For a 500 g indoor robot that drives on tables and plywood ramps we need 6,000 tyres a year, 66 mm in diameter and 26 mm wide. Each is stretched by hand over a rigid rim, whose seat is 48 mm in diameter and 21.6 mm wide between lips of 52 mm diameter, with two opposite keys 2 mm wide and 0.8 mm high across the seat. It carries about 2.5 N and must pass on 0.05 N m from the rim without slipping.

The tyre has to grip smooth tables and stretch over a lip, so I use natural rubber, pressed in a heated mould from a weighed charge. Four sectors open outward to free the tread, and the cured tyre is stripped off its core.

Its beads have a bore of 46.8 mm. They stretch 11% to pass the 52 mm lip and stay 2.5% stretched on the seat, which holds them there. Friction alone need not carry the drive: two slots 2 mm wide in the beads fit over the rim's keys.

Between the beads the tyre is hollow, with walls of 2.6 mm, which saves rubber and lets the tread give a little. The grooves are 0.8 mm wide and up to 0.7 mm deep, so 1.9 mm stays beneath them; notches over the shoulders leave about 1.6 mm. Three rings run round the middle, with hooked grooves on both sides, and the shoulders are rounded by 3.5 mm.

The model, in build123d:

```python
"""Tyre."""

import functools
from build123d import *

TYRE_R = 33
TYRE_W = 26
TYRE_WALL = 2.6
TYRE_SHOULDER = 3.5
TREAD_COUNT, TREAD_DEEP, TREAD_GROOVE, TREAD_RINGS = 30, 0.7, 0.8, (-2.6, 0, 2.6)
LIP_R = 26
LIP_T = 2.2
SEAT_R = 24
BEAD_W, BEAD_GRIP = 2.5, 1.2  # the beads are stretched by 2.5 % onto the seat
SEAT_KEY_W, SEAT_KEY_H = 2, 0.8  # two ribs across the seat drive the beads


def both_sides(half, axis=0):
    """A closed outline from one half of it, mirrored in that coordinate."""
    return [*half, *((-a, b) if axis == 0 else (a, -b) for a, b in reversed(half))]


def tyre_section():
    """The cut through the tyre, about its middle plane."""
    half, bead, seat = TYRE_W / 2, TYRE_W / 2 - LIP_T, SEAT_R - BEAD_GRIP / 2
    inner = [(seat, bead - BEAD_W), (LIP_R + 0.8, bead - BEAD_W), (LIP_R + 1.8, half - TYRE_WALL), (TYRE_R - TYRE_WALL, half - TYRE_WALL)]
    half_outline = [(TYRE_R, half), (LIP_R + 0.1, half), (LIP_R + 0.1, bead + 0.1), (seat, bead), *inner]
    with BuildSketch(Plane.XZ) as section:
        Polygon(*both_sides(half_outline, 1), align=None)
        fillet(section.vertices().group_by(Axis.X)[-1], TYRE_SHOULDER)
        fillet(section.vertices().filter_by(lambda v: abs(v.X - TYRE_R + TYRE_WALL) < 1e-6), 1.6)
    return section.sketch


@functools.cache
def tread_grooves():
    """The tread: three rings with slanted cuts between them, and on each side a row of hooked grooves with notches over the shoulder."""
    floor, pitch, half = TYRE_R - TREAD_DEEP, 360 / TREAD_COUNT, TYRE_W / 2
    with BuildPart() as hook:
        with BuildSketch(Plane.YZ.offset(floor)):
            g = TREAD_GROOVE / 2
            Polygon((-2.1 - g, 3.9), (-2.1 + g, 3.9), (-1.4 + g, 6.4 - g), (1.2 + g, 6.4 - g), (2 + g, half), (2 - g, half),
                    (1.3 - g, 6.4 + g), (-1.3 - g, 6.4 + g), align=None)
        extrude(amount=TREAD_DEEP + 0.5)
    with BuildPart() as slant:
        with BuildSketch(Plane.YZ.offset(floor + 0.1)):
            Polygon((-1 - g, 0), (-1 + g, 0), (1 + g, TREAD_RINGS[-1]), (1 - g, TREAD_RINGS[-1]), align=None)
        extrude(amount=TREAD_DEEP + 0.5)
    with BuildPart() as notch:
        with BuildSketch(Plane.XZ):
            Polygon((TYRE_R + 0.5, half - 5), (floor, half - 4), (TYRE_R - 2.6, half - 0.4), (TYRE_R - 2.6, half + 0.5), (TYRE_R + 0.5, half + 0.5), align=None)
        extrude(amount=TREAD_GROOVE / 2, both=True)
    with BuildPart() as rings:
        with BuildSketch(Plane.XZ):
            with Locations(*((TYRE_R, z) for z in TREAD_RINGS)):
                Rectangle(2 * TREAD_DEEP, TREAD_GROOVE)
        revolve(axis=Axis.Z)
    row = [hook.part, Rot(0, 0, -0.05 * pitch) * notch.part, Rot(0, 0, -0.38 * pitch) * notch.part]
    side = [*(Rot(0, 0, k * pitch) * groove for k in range(TREAD_COUNT) for groove in row), *(Rot(0, 0, (k + 0.5) * pitch) * slant.part for k in range(0, TREAD_COUNT, 2))]
    return [*rings.part.solids(), *(Rot(flip, 0, 0) * groove for flip in (0, 180) for groove in side)]


@functools.cache
def make_tyre():
    section, grooves = tyre_section(), tread_grooves()
    with BuildPart() as tyre:
        revolve(section, Axis.Z)
        add(grooves, mode=Mode.SUBTRACT)
        Box(2 * (SEAT_R + SEAT_KEY_H), SEAT_KEY_W, TYRE_W, mode=Mode.SUBTRACT)
    return tyre.part


result = make_tyre()
```
